Front wheel for a toy robot of 335 g; the same piece goes on both ends of the axle. On one side a pinion drives it directly.

Distances outward from the robot's middle plane:
- Axle: round up to a shoulder at 19.4, then a hexagon, 7 mm across flats, that narrows by 1.5 degrees a side and ends at 34.5. Its slit end has two spring barbs that catch at 32.5 and stand 0.35 mm proud.
- Soft tyre: 8.2 mm wide, from 26.4 to 34.6, for a seat of 46 mm.
- Pinion: 12 teeth, module 0.8, 20 degrees, 14.4 mm from the axle, teeth from 18.6 to 24.
- A coil spring, 10.6 mm outside, presses on the hub's inner face at 19.4 with 6 N.
- Other moving parts reach out to 25.8 around the hub.

A held wheel sees 0.41 N m. Build 100,000 a year.

The centre distance calls for 24 teeth, and moulding them on the wheel spares a separate gear and its joint. They mesh over 4.6 mm, so a held wheel gives 0.41 / 0.0096 = 43 N and about 43 / (4.6 × 0.8 × 0.34) = 34 MPa. ABS carries that.

The gear stands inward as a hub from 26 to 19.4; everything else stays outside 26, clear of the moving parts. A ring-shaped recess leaves 1.5 mm under the teeth and a 10.8 mm boss, whose face seats the spring.

The hexagon socket follows the axle's taper and has crush ribs. At 32.5 it widens to 7.0 mm, and the barbs snap behind that step.

The rim is about 1.5 mm thick, with a flange on its outer side that stops the tyre. The face is a thin dish with four ribs behind it. The mould opens behind the flange.

CAD program (FreeCAD, mm):

```python
"""Wheel."""

import FreeCAD as App
import Part
from FreeCAD import Vector
from math import acos, cos, degrees, pi, radians, sin, tan


def polar(r, angle):
    return Vector(r * cos(radians(angle)), r * sin(radians(angle)), 0)


DRAFT, FIT_DRAFT = 1.0, 0.6
SNUG, CRUSH = 0.04, 0.2  # push fits and pivots set by hand: interference of the bore, and of its crush ribs, which is twice what mouldings scatter
RIM_D = 46
RIM_IN = 26.4
RIM_OUT = 34.6
WHEEL_OUT = 40
HUB_IN, HUB_TEETH = 19.4, 24
AXLE_HEX = 7
AXLE_SLOPE = 1.5
AXLE_CATCH = 32.5
COARSE = 0.8
Z = Vector(0, 0, 1)


def outline(*points):
    """The edges of a polygon, counterclockwise."""
    return [Part.makeLine(a, b) for a, b in zip(points, points[1:] + points[:1])]


def rect(x0, x1, y0, y1):
    return outline(Vector(x0, y0, 0), Vector(x1, y0, 0), Vector(x1, y1, 0), Vector(x0, y1, 0))


def hexagon(flats):
    return outline(*[polar(flats / 2 / cos(radians(30)), 60 * k) for k in range(6)])


def toothed(teeth, module):
    """Involute spur gear, 20 degrees, with a tooth on the x axis, round roots and 0.2 module of backlash in a pair."""
    pitch = module * teeth / 2
    base, tip = pitch * cos(radians(20)), pitch + 0.95 * module
    foot, root = (pitch - depth * module for depth in (0.7, 1.2))
    involute = lambda r: tan(acos(min(base / r, 1))) - acos(min(base / r, 1))
    half = lambda r: degrees(module * (pi / 2 - 0.1) / 2 / pitch + involute(pitch) - involute(r))
    edges, step = [], 360 / teeth
    middle = (foot + tip) / 2
    for k in range(teeth):
        centre = k * step
        edges.append(Part.Arc(*[polar(r, centre - half(r)) for r in (foot, middle, tip)]).toShape())
        edges.append(Part.makeLine(polar(tip, centre - half(tip)), polar(tip, centre + half(tip))))
        edges.append(Part.Arc(*[polar(r, centre + half(r)) for r in (tip, middle, foot)]).toShape())
        edges.append(Part.Arc(polar(foot, centre + half(foot)), polar(root, centre + step / 2), polar(foot, centre + step - half(foot))).toShape())
    return edges


def inset(edges, d):
    """The edges of a counterclockwise outline, moved inwards by d."""
    def normal(edge, at):
        t = edge.tangentAt(at)
        return Vector(-t.y, t.x, 0)

    corners = []
    for before, edge in zip(edges[-1:] + edges[:-1], edges):
        a, b = normal(before, before.LastParameter), normal(edge, edge.FirstParameter)
        corners.append(edge.valueAt(edge.FirstParameter) + (a + b) * (d / (1 + a.dot(b))))
    moved = []
    for edge, start, end in zip(edges, corners, corners[1:] + corners[:1]):
        if isinstance(edge.Curve, Part.Circle):
            at = (edge.FirstParameter + edge.LastParameter) / 2
            moved.append(Part.Arc(start, edge.valueAt(at) + normal(edge, at) * d, end).toShape())
        else:
            moved.append(Part.makeLine(start, end))
    return moved


def wedge(low, z0, high, z1):
    """A solid with flat sides between two polygons."""
    a = [e.valueAt(e.FirstParameter) + Z * z0 for e in low]
    b = [e.valueAt(e.FirstParameter) + Z * z1 for e in high]
    loops = [a, b]
    for i in range(len(a)):
        j = (i + 1) % len(a)
        loops.append([a[i], a[j], b[j], b[i]])
    faces = [Part.Face(Part.makePolygon(loop + loop[:1])) for loop in loops]
    return Part.makeSolid(Part.Shell(faces))


def rise(edges, z0, z1, slope=DRAFT):
    """Extrudes the polygon from z0 to z1, narrowing by the slope."""
    return wedge(edges, z0, inset(edges, abs(z1 - z0) * tan(radians(slope))), z1)


def ribbed(flats, size):
    """A hexagon bore's outline with crush ribs for a peg of that size."""
    tip = (size - max(CRUSH, size / 50)) / 2
    flat = flats / 2
    width = (flat - tip) * 0.4 / 0.3
    points = []
    for k in range(6):
        turn = App.Rotation(Z, 60 * k + 30)
        points.append(polar(flat / cos(radians(30)), 60 * k))
        points += [turn.multVec(Vector(x, y, 0)) for x, y in ((flat, -width), (tip, 0), (flat, width))]
    return outline(*points)


def turned(*corners):
    """A profile of (radius, z) corners, revolved about z."""
    points = [Vector(r, 0, z) for r, z in corners]
    return Part.Face(Part.makePolygon(points + points[:1])).revolve(Vector(0, 0, 0), Z, 360)


rim = RIM_D / 2
wheel = turned((rim - 0.1, RIM_IN), (rim, RIM_OUT), (24.6, RIM_OUT), (24.6, 35.6), (11.8, WHEEL_OUT), (11.7, 38.2), (9.6, 38.2), (9.4, 27.5), (5.2, 27.5), (5, WHEEL_OUT), (0, WHEEL_OUT),
               (0, 26), (10.8, 26), (11, 36.7), (13.1, 36.7), (13.15, 38), (rim - 1.7, 35.1), (rim - 1.5, RIM_IN))

teeth = toothed(HUB_TEETH, COARSE)
narrow = inset(teeth, (26 - HUB_IN) * tan(radians(FIT_DRAFT)))
hub = Part.makeLoft([Part.Wire(teeth).translated(Z * 26), Part.Wire(narrow).translated(Z * HUB_IN)], True, True)
wheel = wheel.fuse(hub)

depth = 25.8 - HUB_IN
taper = depth * tan(radians(DRAFT))
wheel = wheel.cut(Part.makeCone(7.1, 7.1 - taper, depth, Z * HUB_IN))

parts = [Part.makeCone(5.4 - taper, 5.4, depth, Z * HUB_IN)]
for k in range(4):  # ribs under the dish
    for rib in (wedge(rect(10.5, rim - 1, -0.6, 0.6), 28.5, rect(10.5, rim - 1, -0.7, 0.7), 35.5),
                wedge(rect(10, rim - 1, -0.7, 0.7), 35.5, rect(12, 14, -0.74, 0.74), 38.3)):
        parts.append(rib.rotated(Vector(0, 0, 0), Z, 90 * k))
parts.append(rise(rect(-10, 10, -0.7, 0.7), 27.3, 37.5, FIT_DRAFT))
wheel = wheel.fuse(parts).removeSplitter()

# a hexagon bore, with a lead-in, whose flats carry the torque and whose ribs grip
wheel = wheel.cut(rise(ribbed(AXLE_HEX - SNUG, AXLE_HEX), HUB_IN, AXLE_CATCH, AXLE_SLOPE))
wheel = wheel.cut(wedge(hexagon(AXLE_HEX + 0.5), HUB_IN, hexagon(AXLE_HEX - 0.3), HUB_IN + 0.4))
wheel = wheel.cut(rise(hexagon(AXLE_HEX + 0.2), WHEEL_OUT, AXLE_CATCH, FIT_DRAFT))

result = wheel.removeSplitter()
Part.show(result)
```
